This axle joins a robot finger to the two links that bend and swing it, and a crank turns on its middle.

Count everything along the axle from its middle. The finger's steel barrel holds it from 2.0 to 4.4 mm on each side, in bores of 2.98 mm. The crank's hub fills ±1.9 mm and has a bore of 3.03 mm. The links grip it at ±7.1 mm in spherical seats of 2.97 mm diameter. The links are 3.9 mm wide, with throats that open from 2.5 mm to 3.4 mm at their faces.

The axle is pushed in from one side, through barrel and hub. The links tilt on it by up to 14 degrees either way, most when the finger is fully bent and swung. Each link loads its seat with up to 178 N, across the axle; the crank loads the middle with up to 600 N. The next finger limits the length to ±10.5 mm. 12,000 a year, greased.

Since the axle enters through bores of 2.98 mm, the ball that leads must pass them. I make the balls 2.94 mm, which slip through and leave 0.03 mm of play in their seats. The 3 mm shank, 8.8 mm long, is what presses into the barrel, and the crank runs on its middle.

Between shank and ball a neck of 1.9 mm gives the links room to tilt. The cone between shank and neck is only 0.5 mm long: the edge of a link's throat would touch one of 0.9 mm from about 12.5 degrees, and at 14 degrees run almost 0.1 mm into it. The short cone leaves the throat 0.08 mm of room, but it lengthens the neck, which is the weak section: 178 N at a lever of 2.2 mm bends it with 390 N mm, or about 580 MPa. With the longer cone it would be 480 MPa. Soft stainless would not bear that, so the axle is 420, hardened. In the shank, 600 N on two sections gives only 42 MPa of shear.

It is a turned part. Each end is cut with a round insert close to the collet, as the neck is slender, and the shank is ground after hardening. A short stub beyond each ball brings the length to 18.8 mm.

The model, in FreeCAD:

```python
"""Ball axle. Pressed into both halves of the barrel, which its balls pass; the crank turns on its middle."""

import math
import FreeCAD as App
import Part
from FreeCAD import Vector

AXLE = 3
BALL_X = 7.1
BALL_D = 2.94
NECK_D = 1.9
AXLE_HALF = 9.4
BARREL_HALF = 4.4
CONE = 0.5  # length from shank to neck; a longer one meets the links' throats as they tilt


def chained(stops):
    """A face of corners and three-point arcs, with lines between them."""
    edges = []
    for stop, following in zip(stops, stops[1:] + stops[:1]):
        if len(stop) == 3:
            edges.append(Part.Arc(*stop).toShape())
        if (stop[-1] - following[0]).Length > 1e-6:
            edges.append(Part.LineSegment(stop[-1], following[0]).toShape())
    return Part.Face(Part.Wire(edges))


def ball_axle_outline():
    """Half of the axle's outline as (radius, z): the shank, a neck, the ball's arc by three points, and the stub."""
    r, neck = BALL_D / 2, NECK_D / 2
    cut = math.sqrt(r * r - neck * neck)
    return [((AXLE / 2, BARREL_HALF),), ((neck, BARREL_HALF + CONE),), ((neck, BALL_X - cut), (r, BALL_X), (neck, BALL_X + cut)), ((neck, AXLE_HALF - 0.2),), ((neck - 0.2, AXLE_HALF),)]


half = ball_axle_outline()
stops = [((0, -AXLE_HALF),), *[tuple((r, -z) for r, z in reversed(stop)) for stop in reversed(half)], *half, ((0, AXLE_HALF),)]
profile = chained([tuple(Vector(r, 0, z) for r, z in stop) for stop in stops])

result = profile.revolve(Vector(0, 0, 0), Vector(0, 0, 1), 360)
Part.show(result)
```
